An optical encoder at the back of a stepper motor needs a lid against dust and knocks. Measured from the joint with the motor's end bell (z = 0 rearwards, shaft axis at the centre, y up), the bell offers a 79.94 mm register 1.5 high and M3 threads at (-24, 38) and its quarter turns; the encoder's turning hub, 15 mm across, ends at z = 16, and its fixed board and plug reach y = 31.5. A cable hood sits on top at y = 42.5, held by M2.5 screws at x = ±14, z = 6.5 with 3.5 mm of thread, and six thin cores drop from it to the board; a 40 N pull on either lead can reach the cover through it. The body behind the 86 mm square flange must leave free the lines of four bolts with 10 mm heads at (±34.8, ±34.8), and may end at z = 35. The yearly need is 50,000.

A deep box with screw places in its corners is a natural die-casting, here in A380, which also takes the hood's threads directly. It is 20 mm long with a hollow of 17.5, which leaves 1.5 mm behind the turning hub and a 2.5 mm end wall.

Joint face and register are turned together. The register bore is 80 mm and 1.8 mm deep, so the cover closes on its face and not on the 1.5 mm step. Gutters along the corners keep 6.3 mm from each bolt's axis.

The M3 heads sit 4.5 mm below the end face in open rebates, so nothing stands out behind. The top is milled flat at 42.5 mm for the hood. The way for the cores is a notch 14 mm wide, open at the joint: the cover slides on over a lead that is already plugged in, and the die needs no side core for it.

The part in CadQuery (millimetres):

```python
"""Encoder cover."""

import math
import cadquery as cq

FRAME = 86
HALF = FRAME / 2
RIDGE, RIDGE_R, GUTTER_R = 28.5, 3.5, 6
BELL_L, STACK_L, COVER_L = 17, 66, 20
EDGE_R = 0.8
TIE_AT = (24, 38)
HEAD_DEPTH = 4.5
COVER_REBATE, COVER_REBATE_R = (19.5, 34.5), 3.5
COVER_HOLE = 3.4
HOOD_SEAT = HALF - 0.5
STOCK = 0.5
DRAFT_OUT = 0.6
DRAFT_IN = 3
LEAD_IN = 0.4
ROOM, ROOM_R, FLOOR_R, INSIDE_WALL = 39.3, 3, 1.5, 38
COVER_DEPTH = 17.5
REGISTER_D = 80
REGISTER_DEPTH = 1.8
LOBE_CORE_D = 5
NOTCH_W = 14
NOTCH_DEPTH = 12
POLES = 8
POLE_ANGLE = 360 / POLES
STACK_FRONT = -BELL_L
STACK_REAR = STACK_FRONT - STACK_L
COVER_JOINT = STACK_REAR - BELL_L
HOOD_SCREWS = [(x, y) for x in (-7, -23.5) for y in (-14, 14)]
HOOD_SCREW_D = 2.5


def tan(angle):
    return math.tan(math.radians(angle))


def turned(point, angle):
    c, s = math.cos(math.radians(angle)), math.sin(math.radians(angle))
    return point[0] * c - point[1] * s, point[0] * s + point[1] * c


def tie_places(hand=1):
    """Four places a quarter turn apart: hand -1 gives the cover's M3 screws, hand 1 the four cored ridges without a screw."""
    return [turned((hand * TIE_AT[0], TIE_AT[1]), 90 * k) for k in range(4)]


def body_outline():
    """The square with a gutter at each corner."""
    corner = [(HALF, RIDGE), (RIDGE, RIDGE), (RIDGE, HALF)]
    points = [turned(point, 90 * k) for k in range(4) for point in corner]
    gutters = cq.selectors.BoxSelector((-RIDGE - 1, -RIDGE - 1, -1), (RIDGE + 1, RIDGE + 1, 1))
    return (
        cq.Sketch()
        .polygon(points + points[:1])
        .vertices(gutters)
        .fillet(GUTTER_R)
        .reset()
        .vertices("<X or >X or <Y or >Y")
        .fillet(RIDGE_R)
        .reset()
    )


def octagon(apothem, radius):
    points = [turned((apothem, apothem * tan(POLE_ANGLE / 2)), k * POLE_ANGLE) for k in range(POLES)]
    return cq.Sketch().polygon(points + points[:1]).vertices().fillet(radius).reset()


def lead_notch(width, depth):
    """The way for a lead's cores through a casting's top wall, open toward the joint face."""
    low = -2 * STOCK
    top = width / 2 - (depth - low) * tan(DRAFT_IN)
    return (
        cq.Workplane("XZ", origin=(0, HALF + 1, 0))
        .polyline([(-width / 2, low), (width / 2, low), (top, depth), (-top, depth)])
        .close()
        .extrude(HALF + 1 - INSIDE_WALL + FLOOR_R)
        .edges("|Y")
        .edges(">Z")
        .fillet(1)
    )


def hood_holes(joint):
    """The two hood screws that go into the casting whose joint face lies there: x and z in the casting."""
    return [(y, joint - STACK_REAR - x) for x, y in HOOD_SCREWS if 0 < joint - STACK_REAR - x < BELL_L]


skin = (
    cq.Workplane("XY", origin=(0, 0, -STOCK))
    .placeSketch(body_outline())
    .extrude(COVER_L + STOCK, taper=DRAFT_OUT)
    .faces(">Z")
    .edges()
    .fillet(EDGE_R)
)

# The encoder's room, the lead's notch, and the cored ridges
room = (
    cq.Workplane("XY", origin=(0, 0, -STOCK))
    .placeSketch(octagon(ROOM, ROOM_R))
    .extrude(COVER_DEPTH + STOCK, taper=DRAFT_IN)
    .faces(">Z")
    .edges()
    .fillet(FLOOR_R)
)
core_pins = (
    cq.Workplane("XY", origin=(0, 0, -STOCK))
    .pushPoints(tie_places())
    .circle(LOBE_CORE_D / 2)
    .extrude(COVER_DEPTH + STOCK, taper=DRAFT_IN)
    .faces(">Z")
    .edges()
    .fillet(EDGE_R)
)
cover = skin.cut(room).cut(lead_notch(NOTCH_W, NOTCH_DEPTH)).cut(core_pins)

# Rebates for the screw heads
mouth = (
    cq.Sketch()
    .push([(-COVER_REBATE[0] - COVER_L / 2, COVER_REBATE[1] + COVER_L / 2)])
    .rect(COVER_L, COVER_L)
    .reset()
    .vertices()
    .fillet(COVER_REBATE_R)
    .reset()
)
rebate = (
    cq.Workplane("XY", origin=(0, 0, COVER_L + STOCK))
    .placeSketch(mouth)
    .extrude(-HEAD_DEPTH - STOCK, taper=DRAFT_IN)
    .faces("<Z")
    .edges()
    .fillet(LEAD_IN)
)
for k in range(4):
    cover = cover.cut(rebate.rotate((0, 0, 0), (0, 0, 1), 90 * k))

# The joint face and its register
register = REGISTER_D / 2
turning = (
    cq.Workplane("XZ")
    .polyline([(0, -1), (FRAME, -1), (FRAME, 0), (register + LEAD_IN, 0), (register, LEAD_IN), (register, REGISTER_DEPTH),
               (0, REGISTER_DEPTH)])
    .close()
    .revolve(360, (0, 0, 0), (0, 1, 0))
)
cover = cover.cut(turning)

# The hood's flat seat and its two tapped holes
seat = cq.Workplane("XY", origin=(0, HOOD_SEAT, 0)).box(FRAME, 2, FRAME, centered=(True, False, True))
tapped_holes = (
    cq.Workplane("XZ", origin=(0, HOOD_SEAT, 0))
    .pushPoints(hood_holes(COVER_JOINT))
    .circle(HOOD_SCREW_D / 2)
    .extrude(HOOD_SEAT - INSIDE_WALL)
)
cover = cover.cut(seat).cut(tapped_holes)

screw_holes = (
    cq.Workplane("XY", origin=(0, 0, -1))
    .pushPoints(tie_places(-1))
    .circle(COVER_HOLE / 2)
    .extrude(COVER_L + 2)
)

result = cover.cut(screw_holes)
```
